Two upright posts hold a clamp bar down over a pair of 6.2 kg batteries in a mobile robot. Take the top of the battery tray as zero. The batteries stand on it, are 167 mm high and leave a gap of 15 mm between them, in which both posts stand, 36 mm apart. A foam pad under the bar is to be squeezed to 5.5 mm. M6 x 16 screws come from below through 6.5 mm of plate and from above through the 5 mm bar, both with 6.6 mm holes. If the robot is turned upside down in transport, each post holds half the batteries' weight, 61 N, besides the foam's push. The room is dry, and fitters undo the upper screws at each battery change. The yearly need is 200.

The post is a spacer as much as a tie: its length sets how far the foam is squeezed, however hard the screws are tightened. That makes it 167 + 5.5 = 172.5 mm long.

A 12 mm round bar leaves 1.5 mm to each battery. Strength doesn't set this size: round the M6 thread there are still 85 mm² of steel, and 61 N is under 1 MPa. Tightening loads it far more than weight and foam do: some 10 kN from an M6 screw of class 8.8 makes 118 MPa, and bright free-cutting steel yields at about 400. The end face sets the size. Outside a 6.6 mm hole it keeps a ring 2.7 mm wide for bar and tray to bear on.

Both ends are tapped M6, 16 mm deep. The screws reach in 9.5 mm below and 11 mm above, so neither bottoms. Bright bar in free-cutting steel needs only sawing, drilling and tapping, and zinc plating keeps it from rusting. A turned stud at the top would only swap the screw for a nut, and the bar would have to be lifted over it.

CAD program (build123d, mm):

```python
"""Battery post."""

import math
from build123d import *

BATTERY = (181, 77, 167)
PAD_SQUEEZED = 5.5
TIE_D = 12
TIE_L = BATTERY[2] + PAD_SQUEEZED
TIE_TAP = 16
PITCH = {3: 0.5, 4: 0.7, 5: 0.8, 6: 1.0, 8: 1.25}
TAP_DRILL = {3: 2.5, 4: 3.3, 5: 4.2, 6: 5, 8: 6.8}
POINT = 1 / math.tan(math.radians(59))  # a drill point's height over its radius
ON = (Align.CENTER, Align.CENTER, Align.MIN)
Z = Vector(0, 0, 1)


def at(point, way=Z, across=None):
    """The place whose z axis points along way."""
    return Location(Plane(origin=point, z_dir=way) if across is None else Plane(origin=point, x_dir=across, z_dir=way))


def turned(points):
    """The solid of revolution about z with this outline of (radius, z)."""
    with BuildPart() as part:
        with BuildSketch(Plane.XZ):
            Polygon(*points, align=None)
        revolve(axis=Axis.Z)
    return part.part


def tapped(d, depth):
    """A blind tapped hole below z = 0; the drill goes three pitches further."""
    core, end = TAP_DRILL[d] / 2, depth + 3 * PITCH[d]
    return turned([(0, 0), (d / 2, 0), (d / 2, -depth), (core, -depth), (core, -end), (0, -end - core * POINT)])


with BuildPart() as post:
    Cylinder(TIE_D / 2, TIE_L, align=ON)
    add([at((0, 0, z), way) * tapped(6, TIE_TAP) for z, way in ((0, -Z), (TIE_L, Z))], mode=Mode.SUBTRACT)

result = post.part
```
